- Supports the front base beam of a stone saw between its corner feet, and lets a fitter jack the beam level on an uneven concrete floor.
- Datum: the beam's front face and underside. The beam is a hollow section 200 mm deep with 12 mm outside corner radii, and its underside is 35 mm above the floor. This part is welded to that underside.
- A round bearing block, 60 mm across and 20 mm high, carries the load to the floor. It sits under this part, centred 70 mm behind the datum face, and is shimmed once the beam is level.
- Load: 10 kN from table and slab, also taken while jacking.
- The fitter works from the front with ordinary spanners. The floor is wet.
- 120 a year.

The beam leaves no room for a spanner underneath, so the jacking points must stand in front of it. I use a 15 mm S235 plate, which with the 20 mm block fills the 35 mm gap. It is 180 wide and runs from 62 in front of the beam's face to 110 behind it, under the beam and over the whole block.

Two M12 threads, 148 apart and 42 in front of the face, take jack bolts. Jacking 10 kN bends the plate most where it meets the flat of the beam's underside, 12 behind the face and so 54 from the bolts: 10,000 × 54 / (180 × 15² / 6) = 80 MPa, well under the 235 yield. Fifteen millimetres is also more than one bolt diameter of thread.

The plate is laser-cut, then drilled and tapped, with 6 mm corner radii. Two plain 17.5 mm holes lie between the jack bolts and the beam.

The model, in build123d:

```python
"""Middle foot."""

import math
from build123d import *

PLATE = 15
MID_FOOT_BOLTS = [(-74, -42), (74, -42)]
MID_FOOT_HOLES = [(-45, -22), (45, -22)]
ADD = Mode.ADD
CUT = Mode.SUBTRACT


def oblong(u0, u1, v0, v1, r=0):
    return [(u0, v0, r), (u1, v0, r), (u1, v1, r), (u0, v1, r)]


def plane(axis, level):
    """Sketch plane across an axis: (y, z) across x, (x, z) across y, (x, y) across z."""
    return {"x": Plane.YZ.offset(level), "y": Plane.XZ.offset(-level), "z": Plane.XY.offset(level)}[axis]


def pull(sketch, axis, a, b, mode):
    extrude(sketch, amount=abs(b - a), dir=[math.copysign(axis == k, b - a) for k in "xyz"], mode=mode)


def prism(axis, a, b, outline, mode=ADD):
    """Extrudes an outline from a to b; a third number rounds that corner."""
    with BuildSketch(plane(axis, a)) as sketch:
        Polygon(*[p[:2] for p in outline], align=None)
        for u, v, r in (p for p in outline if len(p) > 2 and p[2]):
            fillet(sketch.vertices().sort_by_distance((u, v, 0))[0], r)
    pull(sketch.sketch, axis, a, b, mode)


def rounds(axis, a, b, d, centres=((0, 0),), mode=ADD):
    with BuildSketch(plane(axis, a)) as sketch:
        with Locations(*centres):
            Circle(d / 2)
    pull(sketch.sketch, axis, a, b, mode)


def holes(axis, a, b, d, centres=((0, 0),)):
    rounds(axis, a, b, d, centres, CUT)


with BuildPart() as p:
    prism("z", -PLATE, 0, oblong(-90, 90, -62, 110, 6))
    holes("z", -PLATE, 0, 12, MID_FOOT_BOLTS)
    holes("z", -PLATE, 0, 17.5, MID_FOOT_HOLES)

result = p.part
```
